- Seals the gap between a robotic mower's chassis and its cutter motor's cup, which moves up and down inside a round well.
- Datum: the well's rim on the cutter's axis; z up.
- Cup: 48 mm across. An 8 mm high band on it is free for a cable tie; the band's lower end travels from z = –63.6 to –23.6 and is most often near –34.
- Well: 82.6 mm inside at the rim, slightly wider below.
- A fixed guide, 55 mm across, hangs in the middle down to z = –12.6.
- Clamp: guide and rim close to a gap of 1.6 mm, between 82.6 and 90 mm diameter.
- The boot may pull the cup with 20 N at most, since the owner's hand works against it.
- Hose water, grass juice, ozone, frost; moved a few times a season.
- 30,000 a year.

A travel of 40 mm in a ring-shaped space less than 14 mm wide can't come from stretching a sleeve; the pull would be far too high. I use five folds, which bend instead.

They run between 28.5 mm inside radius, 1 mm clear of the guide, and 40.4 mm outside, about 1 mm inside the well. The wall along the folds is about 84 mm long. At the lowest setting they span 54 mm, so they are still not pulled straight. At the highest they have 13.6 mm for nine flanks of 1 mm.

I mould the boot in the shape of the usual setting, so it rests there. EPDM stands water and ozone, and at 40 Shore A a 1 mm wall stays soft. The pull at full stretch is estimated at 14 N, to be tested. Being so soft, it can be stripped off its core.

The collar is 47.8 mm inside, with a bead at its end that keeps the tie on. The flange's bead is 2 mm thick, squeezed by a fifth in the clamp.

CAD program (FreeCAD, mm):

```python
"""Boot. Drawn on the cutter's axis, z up from the ground: the well's rim, the brief's datum, lies at z = 110.6."""

import FreeCAD as App
import Part
from FreeCAD import Vector

CUT = 50                    # height of the blades as drawn
WALL = 3.8
WELL_R, WELL_TOP, BOOT_SEAT = 42, 116, 1.6                  # the cutter's well, and the gap that squeezes the boot's flange
CUP_D = 48
CUP_OVER_CUT = 26


def lathe(profile):
    """A solid of revolution about z through corners (r, z)."""
    points = [Vector(r, 0, z) for r, z in profile]
    face = Part.Face(Part.makePolygon(points + points[:1]))
    return face.revolve(Vector(0, 0, 0), Vector(0, 0, 1), 360)


GUIDE_SEAT = WELL_TOP - WALL
WELL_RIM = GUIDE_SEAT - BOOT_SEAT
BOOT_T, COLLAR_H = 1.2, 7
BOOT_FOLDS, FOLD_W = 5, 3.6     # soft EPDM, 40 Shore A, so that the owner's hand can stretch it; a fold's wall is 1 thick and this wide along the radius
BOOT_Z = (CUT + CUP_OVER_CUT + 1, WELL_RIM + BOOT_T)
BOOT_R = (CUP_D / 2 - 0.1, WELL_R - 3.4)


def boot_line():
    """r, z of the boot's inside, from the cup's collar to its flange."""
    low, high = BOOT_Z[0] + COLLAR_H, WELL_RIM - 3
    radii = [BOOT_R[0], *((28.5, 36.8)[k % 2] for k in range(1, 2 * BOOT_FOLDS - 1)), BOOT_R[1]]
    run = [0]                                               # all folds have one slope
    for a, b in zip(radii, radii[1:]):
        run.append(run[-1] + abs(a - b))
    return [(BOOT_R[0], BOOT_Z[0]), *((r, low + (high - low) * s / run[-1]) for r, s in zip(radii, run)), (BOOT_R[1], BOOT_Z[1])]


line = boot_line()
(r0, z0), (_, z1), *folds, (r2, z2), (_, top) = line
bead_top = WELL_RIM + BOOT_SEAT / 0.8
outside = [
    # bead under the tie
    (r0 + 2.4, z0),
    (r0 + 2.4, z0 + 1.2),
    (r0 + BOOT_T, z0 + 1.2),
    (r0 + BOOT_T, z1 - 0.9),
    *((r + FOLD_W, z) for r, z in folds),
    (r2 + 1.6, z2 - 0.6),
    # flange, and the bead that is squeezed by a fifth between guide and well
    (r2 + 1.6, WELL_RIM),
    (WELL_R + 2.2, WELL_RIM),
    (WELL_R + 2.2, bead_top),
    (WELL_R + 0.2, bead_top),
    (WELL_R + 0.2, top),
]

result = lathe([*line, *reversed(outside)])
Part.show(result)
```
